Body and air cylinder of a small sprue gripper. Distances are from the jaws' pivot axis, negative toward the rear. Two jaws, each 6 mm thick and lapped within that thickness at the pivot, swing 12° each on a Ø4 m6 × 10 mm pin; their tails reach −11.4 mm and carry 6 mm cross pins that must stay in. A Ø7.35 mm piston, with a lip seal for a Ø7.5 mm bore, rests with its front face at −17.4 mm, moves 6 mm forward and must stop there. It pushes a 6 mm thick wedge between the tails. A cap with an M8.5 × 0.5 thread 3.5 mm long closes the rear and seats at −29.5 mm. A split clamp with a Ø10 mm bore reaches from −14.5 to −30.5 mm and squeezes the body as far as the cap's seat; its M6 screw is tightened to 2 N m. Air is 6 bar, at most 8. Build 300 a year.

The clamp and the piston want the same length, so the cylinder goes inside the clamped shank. Shank Ø9.97 mm over bore Ø7.5 mm leaves a 1.2 mm wall. Air at 8 bar stresses it by only 0.8 × 7.5 / (2 × 1.2) = 2.5 MPa, and the 0.73 mm left over the cap's thread by 4.7 MPa; the clamp's squeeze is what calls for 7075-T6.

The head is 10 mm thick and 19 mm wide, round about the pivot. A 6.2 mm slot leaves two 1.9 mm cheeks, which guide jaws and wedge and shut in the cross pins. The slot's floor is at −12.5 mm, but the bore runs on to −11.4 mm and leaves a ledge in each cheek. The piston stops on these.

The pivot hole is Ø3.98 mm in one cheek and Ø4.03 mm in the other, so the pin is pressed into one cheek only and no press force closes the slot.

Shank and bore are turned, then flats and slot are milled while the shank holds the piece. The surface is hard anodised, with the pivot holes and the thread plugged: a coat 0.03 mm thick takes 0.03 mm off a hole's diameter, and the Ø4.03 mm hole would then grip the pin too. Shank and bore are turned to allow for the coat, so that they have their stated sizes after it.

The part in build123d (millimetres):

```python
"""Gripper body. The pivot pin slides through the upper cheek and the jaws, and is pressed only into the lower cheek, which lies on the
anvil: no press force crosses the jaw slot."""

from build123d import *

LEAD_IN = 0.4  # chamfer on mouths and shaft ends
EDGE = 0.2  # chamfer on thin-walled turned pieces
PLAY = 0.03  # for a sliding fit: comes off the shank, and goes onto the pivot hole in the upper cheek
PIN_FIT = 0.02  # comes off the reamed hole for a pressed dowel
SHANK = 10
GRIPPER_W, GRIPPER_T, GRIPPER_BACK, GRIPPER_CORNER, GRIPPER_SHANK_L, PIVOT_D = 19, 10, 14, 2.5, 17, 4
JAW_T = 6
JAW_LENGTH = 27
JAW_SLOT, JAW_SLOT_FLOOR = JAW_T + 0.2, 12.5
CYLINDER_D = 7.5
CYLINDER_END = 11.4
REAR_THREAD = 8.5
REAR_PITCH = 0.5
REAR_TAPPED = 4.3
REAR_FLANGE_T = 1.5
SHANK_END = -GRIPPER_BACK - GRIPPER_SHANK_L
REAR_SEAT = SHANK_END + REAR_FLANGE_T
FROM_BASE = (Align.CENTER, Align.CENTER, Align.MIN)


def half_section(points):
    """The half section of a round piece, from (diameter, z) corners."""
    with BuildSketch(Plane.XZ, mode=Mode.PRIVATE) as sketch:
        with BuildLine():
            Polyline([(d / 2, z) for d, z in points], close=True)
        make_face()
    return sketch.sketch


def step(d, z0, z1, start=0, end=0):
    """The corners of one diameter from z0 to z1, with a chamfer at either end (negative in a bore)."""
    first = [(d - 2 * start, z0), (d, z0 + abs(start))] if start else [(d, z0)]
    return first + ([(d, z1 - abs(end)), (d - 2 * end, z1)] if end else [(d, z1)])


SHANK_OUTSIDE = step(SHANK - PLAY, REAR_SEAT, -GRIPPER_BACK, start=EDGE)
REAR_CORE, CYLINDER_MOUTH = REAR_THREAD - REAR_PITCH, REAR_SEAT + REAR_TAPPED + 0.8
CYLINDER = [(REAR_CORE, REAR_SEAT), (REAR_CORE, CYLINDER_MOUTH), *step(CYLINDER_D, CYLINDER_MOUTH + LEAD_IN, -CYLINDER_END)]


def gripper_outline():
    """The head seen along the pivot: round about it in front, square behind."""
    with BuildSketch(mode=Mode.PRIVATE) as outline:
        Rectangle(GRIPPER_BACK, GRIPPER_W, align=(Align.MAX, Align.CENTER))
        fillet(outline.vertices().group_by(Axis.X)[0], GRIPPER_CORNER)
        Circle(GRIPPER_W / 2)
    return outline.sketch


with BuildPart() as body:
    extrude(gripper_outline(), GRIPPER_T / 2, both=True)
    revolve(Rot(0, 90, 0) * half_section([(0, REAR_SEAT), *SHANK_OUTSIDE, (0, -GRIPPER_BACK)]), Axis.X)
    with Locations((-JAW_SLOT_FLOOR, 0, 0)):
        Box(JAW_LENGTH, GRIPPER_W, JAW_SLOT, align=(Align.MIN, Align.CENTER, Align.CENTER), mode=Mode.SUBTRACT)
    revolve(Rot(0, 90, 0) * half_section([(0, REAR_SEAT), *CYLINDER, (0, -CYLINDER_END)]), Axis.X, mode=Mode.SUBTRACT)
    with Locations(Plane.YZ.offset(REAR_SEAT)):
        Cylinder(REAR_THREAD / 2, REAR_TAPPED, align=FROM_BASE, mode=Mode.SUBTRACT)
    Hole((PIVOT_D - PIN_FIT) / 2)
    with Locations((0, 0, GRIPPER_T / 2)):
        CounterSinkHole((PIVOT_D + PLAY) / 2, PIVOT_D / 2 + LEAD_IN, GRIPPER_T / 2, counter_sink_angle=90)

result = body.part
```
